- Base shell of a folding toy quadcopter; its rear stands on the floor. 200,000 a year.
- Datum: floor, midway between rotors; x to the tail, z up.
- Arms: axes at (±32.5, ±18), bores 4.2 mm. Roots 10 mm wide, z 31 to 37 in front, 10.5 to 16.5 behind, each on a 4 × 1 rubber ring. Open 30° ahead of and behind abeam; fold 105° toward each other. A tooth in each root, reaching 5 mm from the axis, must click open.
- Upper shell (canopy): 4 mm posts enter the roots from above, down to z 34.5 in front and 14 behind; 1.7 mm screws rise through the axes.
- Battery: from the tail, 27.8 mm wide, underside z 18 with 1.8 mm chamfers along its sides and nose, nose x −16; latch barb x 38.25, down to z 13.1.
- Its plug: 1.8 × 6 mm, at (−18, 6).
- Circuit board: underside z 31, screws (−25, ±8).
- Belly cover: screws (−33, ±11.2) at z 17, (6.5, 0) at z 8.6.
- Nose insert: ahead of x −55.75, above z 30.
- Camera: under the nose, tilts about an axis across the shell at x −49, z 17; looking ahead, its top must stop at z 25.25, near x −55.6.
- WiFi lead: its plug, 5.5 × 3.5 mm, passes the floor at (−25.5, 0).
- Load: 10 N, 64 mm out on an arm.

Arms, battery, board and covers locate here, so one ABS moulding with 1 mm walls carries their seats. Openings lean 3.2° so that the two mould halves form them without slides.

Each arm turns on a hollow 4 mm boss that also passes the screw. The click comes from an upright leaf with its face 4.3 mm from the axis, so the tooth bends it by 0.7 mm. At 15 mm long and 1.9 mm thick at its foot, it strains by about 1.5 × 1.9 × 0.7 / 14² = 1 %. The rear roots lie too low for such a leaf above the floor of the shell, so there it stands inside the hollow feet.

The ends of the pocket walls stop the arms. Behind each rear arm the wall runs on as a 2 mm horn to 9 mm from the axis, with a gusset, because 640 N mm lands there. The battery slides on two rails. A holder round the plug takes its push and pull, which spares the board's solder joints.

The part in CadQuery (millimetres):

```python
"""Lower body."""

from math import acos, cos, radians, sin, tan
import cadquery as cq

PIVOT_X, PIVOT_Y = 32.5, 18
ARM_SWEEP = 30  # from abeam
FRONT_Z, REAR_Z = 39, 18.5  # tops of the arms
CAMERA_X = -49
CAMERA_Z = 17
CORNERS = {"front left": (-1, -1, -15, (-4, 5)), "front right": (-1, 1, 8, (-19, 9)),
           "rear left": (1, -1, -98, (-16, -24)), "rear right": (1, 1, -29, (-7, 12))}
WALL, DRAFT, INSIDE_R = 1, 1, 0.6
S_PILOT = 1.1
S_BOSS = 3.4
M_CLEAR = 1.9
TOP_Z = 46
SHUT_OFF = 3.2  # lean of the edges of openings, where the mould's halves shut on each other
SEAM_NOSE, SEAM_WING, SEAM_WAIST, SEAM_TAIL = 39.3, 37.3, 28.5, 16.8
NOSE_X = -55.4
SEAM = [(-90, SEAM_NOSE), (NOSE_X - 0.2, SEAM_NOSE), (NOSE_X + 0.2, SEAM_WING), (-13.7, SEAM_WING), (-13, SEAM_WAIST), (7.6, SEAM_WAIST),
        (8.5, REAR_Z + 0.3), (21, REAR_Z + 0.3), (21.2, SEAM_TAIL), (70, SEAM_TAIL)]
CHIN = [(-61.8, 6), (-60.8, 12.6), (-53, 17.9), (-40, 20.8), (-31, 24.6), (-20.8, 25), (-17, 16), (-17, 10)]
CHEEK = [(-67.3, 6), (-65.3, 13.5), (-55.1, 22.3), (-40, 24.3), (-31, 24.8), (-20.6, 25.2), (-16.8, 16.1), (-16.8, 10)]
CHIN_Z, DECK_Z, KEEL_Z = 29, 17, 8.6
TUB = [(DECK_Z, -40.3, 39.6, 15.5), (SEAM_WAIST, -42, 39.9, 16.3), (SEAM_WING, -42.3, 40.1, 16.5)]  # z, x from, x to, half width
KEEL_X = 2.2
KEEL = [(2.5, 13.4), (26, 14.9), (39.3, 14.9)]  # half outline of its floor
HAUNCH_LOW = [(5, 11), (5, 13.2), (11.8, 13.7, 7), (21, 23.2, 1.5), (31.2, 24.3, 2), (39.3, 18.4, 1), (39.3, 11)]
HAUNCH_HIGH = [(4, 11), (4, 15.3), (10.2, 15.6, 7), (20.3, 24, 1.5), (31.2, 24.5, 2), (39.5, 18.5, 1), (39.5, 11)]
FRONT_STOP_X, REAR_STOP_X = -19.3, 19  # wall ends that the folded arms meet
REAR_JAMB = [(REAR_STOP_X, 16.4), (16.8, 16.95), (10, 18)]  # along the side of the folded arm
HORN_KNEE, HORN_L, HORN_T, HORN_STEP = 3.5, 9, 2, 2.5  # from the pivot to its step and to its end; its thickness; the step's depth
DETENT_FACE = 4.3
DETENT_L = 15
DETENT_T = 1.6
DETENT_BACK, DETENT_ON, DETENT_EDGE_R, DETENT_GAP = 3, 4.1, 0.2, 1  # the leaf's reach to each side of the pivot along x, the radius of its corners, and the room round it
PIN_D, PIN_SPLIT = 4, -4.5  # pivot boss, and where it meets the canopy's post below the arm's top
BOARD_Z, BOARD_T = 31, 1
BOARD_SCREWS = [(-25, -8), (-25, 8)]
LEDGE_X = 5
BELLY_SCREWS = [(-33, -11.2), (-33, 11.2)]
BELLY_TAB_X = 6.5
WIFI_X = -24.5
HEAD_HIGH = 8.4
PACK_X0 = -16
PACK_HALF = 13.9
PACK_Z0 = 18
PACK_Z1 = 28.8
PACK_KEY = 1.8  # the case is chamfered underneath: its nose leads it in, and upside down it stops at two horns in the mouth
BAY_HALF = 14.15
RAIL_Y = 7
GUIDE_X = -9
LATCH_W = 11
LATCH_Z = 14.1
PACK_BOARD_Z = 20.8
PLUG_X = PACK_X0 - 2
PLUG_Y = 6
SOCKET_T = 2.6
PLUG_Z = PACK_BOARD_Z + BOARD_T + SOCKET_T / 2
ROOT_HALF = 5
ROOT_TOP = -2
ROOT_BOTTOM = -8
ROOT_CEILING = ROOT_TOP - 2.1


def whole(half):
    """A closed anticlockwise outline from its +y half, given from -x to +x."""
    return [(x, -y, *r) for x, y, *r in half] + half[::-1]


def on_side(points, side):
    return [(x, side * y, *r) for x, y, *r in points]


def oblong(x0, x1, y0, y1, r=0):
    return [(x0, y0, r), (x1, y0, r), (x1, y1, r), (x0, y1, r)]


def corners(points):
    """Each corner with its radius and the directions into and out of it."""
    at = [cq.Vector(p[0], p[1]) for p in points]
    return [(p, points[k][2] if len(points[k]) > 2 else 0, (p - at[k - 1]).normalized(), (at[(k + 1) % len(at)] - p).normalized()) for k, p in enumerate(at)]


def inset(points, d):
    """The outline moved inward by d."""
    turn = 1 if sum(a[0] * b[1] - a[1] * b[0] for a, b in zip(points, points[1:] + points[:1])) > 0 else -1
    moved = []
    for p, r, a, b in corners(points):
        q = p + cq.Vector(-a.y - b.y, a.x + b.x) * (turn * d / (1 + a.dot(b)))
        moved.append((q.x, q.y, r and max(r - d * turn * (1 if a.cross(b).z > 0 else -1), 0.2)))
    return moved


def outline(points, z=0):
    """A wire through (x, y) or (x, y, corner radius) at height z."""
    ends, edges = [], []
    for p, r, a, b in corners(points):
        p, half = p + cq.Vector(0, 0, z), acos(min(a.dot(b), 1)) / 2
        reach = r * tan(half)
        ends.append((p - a * reach, p + (b - a).normalized() * (r * (1 / cos(half) - 1)) if r else None, p + b * reach))
    for (start, middle, end), after in zip(ends, ends[1:] + ends[:1]):
        if middle is not None:
            edges.append(cq.Edge.makeThreePointArc(start, middle, end))
        edges.append(cq.Edge.makeLine(end, after[0]))
    return cq.Wire.assembleEdges(edges)


def stack(*levels):
    """A ruled solid through (z, outline) levels."""
    return cq.Workplane(obj=cq.Solid.makeLoft([outline(points, z) for z, points in levels], True))


def prism(points, z0, z1, draft=DRAFT):
    """The outline at z0, drawn to z1 and narrowing by the draft (widening, if that is negative)."""
    return stack((z0, points), (z1, inset(points, abs(z1 - z0) * tan(radians(draft)))))


def block(x0, x1, y0, y1, z0, z1, draft=0):
    return prism(oblong(x0, x1, y0, y1), z0, z1, draft)


def boss(x, y, d, z0, z1, draft=0.6):
    """A round boss or core pin, d across at z0 and narrowing toward z1."""
    h = abs(z1 - z0)
    up = cq.Vector(0, 0, 1 if z1 > z0 else -1)
    return cq.Workplane(obj=cq.Solid.makeCone(d / 2, d / 2 - h * tan(radians(draft)), h, cq.Vector(x, y, z0), up))


def pin(x, y, d, z0, z1, lead=0.3):
    """A boss with a lead-in at its end."""
    r = d / 2 - (z1 - z0) * tan(radians(0.6))
    return (
        cq.Workplane("XZ")
        .polyline([(0, z0), (d / 2, z0), (r, z1 - lead), (r - lead, z1), (0, z1)])
        .close()
        .revolve(360, (0, 0, 0), (0, 1, 0))
        .translate((x, y, 0))
    )


def together(*bodies):
    """Several bodies on one stack, to be joined or cut at once."""
    group = cq.Workplane()
    for body in bodies:
        group.add(body)
    return group


def eased(room, r=INSIDE_R):
    """A room whose floor meets its walls in a fillet."""
    return room.faces("<Z").edges().fillet(r)


def arm_place(body, fore_aft, side):
    """The body moved from the origin to an arm's pivot, and turned with the arm."""
    return body.rotate((0, 0, 0), (0, 0, 1), side * (90 - fore_aft * ARM_SWEEP)).translate(
        (fore_aft * PIVOT_X, side * PIVOT_Y, FRONT_Z if fore_aft < 0 else REAR_Z))


PIVOTS = [(f * PIVOT_X, s * PIVOT_Y, FRONT_Z if f < 0 else REAR_Z) for f, s, *_ in CORNERS.values()]


def under_seam():
    return cq.Workplane("XZ").polyline([(70, -20), (-90, -20), *SEAM]).close().extrude(60, both=True)


def cheeks(depth, top):
    """The nose between chin and canopy, or what lies that deep inside it."""
    chin, cheek = inset(whole(CHIN), depth * 1.15), inset(whole(CHEEK), depth * 1.15)
    form = stack((CHIN_Z, chin), (SEAM_WING, cheek), (top, inset(cheek, -0.02 * (top - SEAM_WING))))
    return form.cut(block(-90, 0, -40, 40, 0, CHIN_Z + depth)) if depth > 0 else form


def tub_form(depth):
    return stack(*((z + (depth if z == DECK_Z else 0), oblong(x0 + depth, x1 - depth, depth - y, y - depth)) for z, x0, x1, y in TUB))


def haunch(depth):
    """The right haunch, or what lies that deep inside it."""
    return stack((KEEL_Z + depth, inset(HAUNCH_LOW, depth * 1.1)), (REAR_Z + 0.4, inset(HAUNCH_HIGH, depth * 1.1)))


def hull_form(depth):
    """The lower body's skin, or what lies that deep inside it."""
    _, _, tail, half = TUB[0]
    deck = [(KEEL_X, half), (KEEL[1][0], half), (tail, half)]
    levels = [(KEEL_Z + depth, inset(whole(KEEL), depth)), (DECK_Z + depth, inset(whole(deck), depth))]
    if depth == WALL:
        keel = stack(*levels, (DECK_Z + depth + 1, inset(whole(deck), depth - 0.02)))
        return eased(tub_form(depth)).union(eased(keel)).union(eased(cheeks(depth, SEAM_NOSE + 1)))
    return tub_form(depth).union(stack(*levels)).union(cheeks(depth, SEAM_NOSE + 1))


def buttress_cores():
    """The hollow behind each buttress."""
    behind_jamb = prism([(0, 0), (REAR_STOP_X - 2, 0), (REAR_STOP_X - 2, 15.3), (0, 17.8)], KEEL_Z, REAR_Z + 1, -0.6)
    core = haunch(WALL).intersect(behind_jamb)
    return [core, core.mirror("XZ")]


def arm_pockets():
    """The room that each root sweeps. The walls' ends are its stops."""
    pockets = []
    for f, s, *_ in CORNERS.values():
        way, top = cq.Vector(f * sin(radians(ARM_SWEEP)), cos(radians(ARM_SWEEP))), FRONT_Z if f < 0 else REAR_Z
        edge = cq.Vector(f * PIVOT_X, PIVOT_Y) + cq.Vector(f * way.y, -f * way.x) * (ROOT_HALF + 0.02)
        near, far, stop = edge - way * 4, edge + way * 30, FRONT_STOP_X if f < 0 else REAR_STOP_X
        points = [(near.x, near.y), (stop, near.y), (stop, 16.55), (stop - f * 8, 17.5), (stop - f * 8, far.y), (far.x, far.y)]
        if f > 0:
            points[2:5] = [*REAR_JAMB, (REAR_JAMB[-1][0], far.y)]
        pockets.append(prism(on_side(points, s), top + ROOT_BOTTOM - 0.3, top + 3, -SHUT_OFF))
    return pockets


def horns():
    """The rear arms' open stops, with the gussets that tie them to the lips."""
    back = ROOT_HALF + HORN_T
    plan = [(2, -2), (HORN_L, 3, 2), (HORN_L, back, 0.6), (0, back + 0.5)]
    return [arm_place(prism(on_side(plan, -s), KEEL_Z - REAR_Z, 0, -DRAFT), 1, s) for s in (-1, 1)]


def over_horns():
    plan = oblong(HORN_KNEE, HORN_L + 1, ROOT_HALF - 1, ROOT_HALF + HORN_T + 2)
    return [arm_place(prism(on_side(plan, -s), SEAM_TAIL - HORN_STEP - REAR_Z, 0, -SHUT_OFF), 1, s) for s in (-1, 1)]


def nose_opening():
    return block(-90, NOSE_X - 0.25, -40, 40, CHIN_Z + WALL, 50, -SHUT_OFF)


def detent_plan(x, y, grow, back=DETENT_BACK, r=0):
    """The leaf of the pivot at x, y, seen from above at its root."""
    f, s, face = x / PIVOT_X, y / PIVOT_Y, PIVOT_Y - DETENT_FACE
    grow += DETENT_L * tan(radians(0.6))
    return [(f * u, s * v, r) for u, v, _ in oblong(PIVOT_X - back - grow, PIVOT_X + DETENT_ON + grow, face - DETENT_T - grow, face + grow)]


def detent_leaf(x, y, z):
    """It is wider under the root's top plate than where the tooth meets it."""
    root = z + ROOT_TOP - DETENT_L
    leaf, finger = (prism(detent_plan(x, y, 0, back, DETENT_EDGE_R + 0.16), root, z + ROOT_TOP, 0.6) for back in (DETENT_BACK, 0))
    return leaf.cut(block(x - 9, x + 9, y - 9, y + 9, z + ROOT_CEILING - 0.3, TOP_Z).cut(finger))


FOOT_FLOOR = REAR_Z + ROOT_TOP - DETENT_L  # the rear leaves stand in the hollow feet


def foot_cores():
    return [prism(detent_plan(x, y, DETENT_GAP - 0.15, r=0.5), FOOT_FLOOR, SEAM_TAIL + 1, -0.6) for x, y, _ in PIVOTS[2:]]


def latch_notch():
    return block(37, 45, -LATCH_W / 2 - 0.3, LATCH_W / 2 + 0.3, LATCH_Z - 0.2, PACK_Z0 + 3, -1)


def battery_sill():
    """It carries the pack in the mouth, with a ramp, and a horn under each of the pack's chamfers."""
    tail, half = TUB[0][2], PACK_HALF - PACK_KEY + 0.1

    def section(drop):
        return [(-half, PACK_Z0 - drop), (half, PACK_Z0 - drop), (half + 4, PACK_Z0 + 4 - drop), (-half - 4, PACK_Z0 + 4 - drop)]

    passage = (
        cq.Workplane("YZ", origin=(tail - 2, 0, 0))
        .polyline(section(0)).close()
        .workplane(offset=1.4)
        .polyline(section(0)).close()
        .workplane(offset=0.6)
        .polyline(section(0.6)).close()
        .loft(ruled=True)
    )
    sill = block(tail - WALL, tail - 0.02, -BAY_HALF + 0.05, BAY_HALF - 0.05, SEAM_TAIL, PACK_Z0 + 1.4, 0.6)
    return sill.cut(passage)


def pivot_bores():
    return [boss(x, y, M_CLEAR + 0.1, z + PIN_SPLIT + 0.1, z - 10.2) for x, y, z in PIVOTS]


BELLY_BOSSES = [*((x, y, DECK_Z) for x, y in BELLY_SCREWS), (BELLY_TAB_X, 0, KEEL_Z)]


def belly_pilots():
    return [boss(x, y, S_PILOT + 0.06, z - 0.1, z + 5.2) for x, y, z in BELLY_BOSSES]


floor, deck = KEEL_Z + WALL, DECK_Z + WALL
hull = (
    hull_form(0)
    .union(together(haunch(0), haunch(0).mirror("XZ")))
    .union(together(*horns()))
    .cut(together(hull_form(WALL), *buttress_cores()))
    .intersect(under_seam())
)
for side in (-1, 1):  # the front lips are thicker than the floor
    lip = on_side([(-38.5, 15.4), (-19.4, 15.4), (-21.8, 24), (-31, 23.7), (-39.5, 20.4)], side)
    hull = hull.union(prism(lip, CHIN_Z + 0.5, FRONT_Z + ROOT_BOTTOM - 0.3, 0))
hull = (
    hull.union(battery_sill())
    .cut(together(*arm_pockets(), *over_horns(), nose_opening(), latch_notch()))
    .union(together(*(pin(x, y, PIN_D, z + ROOT_BOTTOM - 0.5, z + PIN_SPLIT) for x, y, z in PIVOTS)))  # hollow pivot bosses
    .union(together(*(boss(x, y, S_BOSS, z + 0.5, z + 5) for x, y, z in BELLY_BOSSES)))
)
for x, y, z in PIVOTS[:2]:  # the front leaves stand on pedestals that two ribs tie to the wall
    root, side = z + ROOT_TOP - DETENT_L, y / PIVOT_Y
    hull = hull.union(prism(detent_plan(x, y, 0, r=DETENT_EDGE_R + 0.16), root, deck - 0.2, -0.6))
    ribs = [prism(on_side(oblong(u - 0.55, u + 0.55, PIVOT_Y - DETENT_FACE - 0.5, 15.1), side), deck - 0.2, root, 0.6)
            for u in (x - DETENT_ON + 1, x + DETENT_BACK - 1)]
    hull = hull.union(together(*ribs))
feet = [prism(detent_plan(x, y, DETENT_GAP + WALL - 0.15, r=1.5), 0, KEEL_Z + 0.1, -0.6) for x, y, _ in PIVOTS[2:]]
hull = (
    hull.union(together(*feet))
    .cut(together(*foot_cores()))
    .union(together(*(detent_leaf(*pivot) for pivot in PIVOTS)))
    .cut(together(*pivot_bores(), *belly_pilots()))
)
for x, y in BOARD_SCREWS:
    hull = hull.union(boss(x, y, S_BOSS + 0.3, deck - 0.5, BOARD_Z))
    hull = hull.cut(boss(x, y, S_PILOT + 0.05, BOARD_Z, BOARD_Z - 5.5, 0.5))

mid_wall = hull_form(WALL / 2)
for side in (-1, 1):  # battery rails and guides, board ledges, buttresses behind the folding stops
    hull = (
        hull.union(block(KEEL_X + 0.6, TUB[0][2] - 0.6, side * RAIL_Y - 0.6, side * RAIL_Y + 0.6, floor - 0.2, PACK_Z0, 0.6))
        .union(prism(on_side(oblong(GUIDE_X - 0.7, GUIDE_X + 0.7, PACK_HALF + 0.05, 15.3), side), deck - 0.2, PACK_Z1 - 2, 0.55))
        .union(prism(on_side(oblong(KEEL_X + 0.6, LEDGE_X + 2.2, BAY_HALF - 0.3, 15.2), side), floor - 0.2, deck - 0.2, 0.55).intersect(mid_wall))
        .union(prism(on_side(oblong(LEDGE_X - 2, LEDGE_X + 2, BAY_HALF - 0.1, 15.3), side), deck - 0.2, BOARD_Z, 0.55))
        .union(prism(on_side(oblong(FRONT_STOP_X + 0.1, FRONT_STOP_X + 2.3, 11.8, 17), side), deck - 0.2, SEAM_WING - 0.3, 0.55).intersect(tub_form(WALL / 2)))
        .union(prism(on_side(oblong(REAR_STOP_X - 2.4, REAR_STOP_X - 0.6, 11.5, 14.8), side), floor - 0.2, SEAM_TAIL - 0.3, 0.55))
    )

# the plug on the flight board comes down into this holder, which takes the battery's push and pull
slot, mouth = oblong(PLUG_X - 0.93, PLUG_X + 0.93, PLUG_Y - 3.03, PLUG_Y + 3.03), PLUG_Z + 1.8
hull = (
    hull.union(block(PLUG_X - 2.1, PACK_X0 - 0.05, PLUG_Y - 4.2, PLUG_Y + 4.2, deck - 0.2, mouth, 0.6))
    .cut(stack((deck + 0.5, slot), (mouth - 0.6, inset(slot, -0.06)), (mouth, inset(slot, -0.5))))
    .cut(block(PLUG_X, PACK_X0 + 1, PLUG_Y - 2, PLUG_Y + 2, PLUG_Z - 1, 30))
    .cut(block(WIFI_X - 3, WIFI_X + 1, -4, 4, DECK_Z - 1, deck + 1))  # way for the WiFi plug
    .union(block(CAMERA_X - 7.2, CAMERA_X - 6, -3, 3, CHIN_Z + 0.1, CAMERA_Z + HEAD_HIGH - 0.15, 2))  # the camera's upper stop
)

result = hull
```
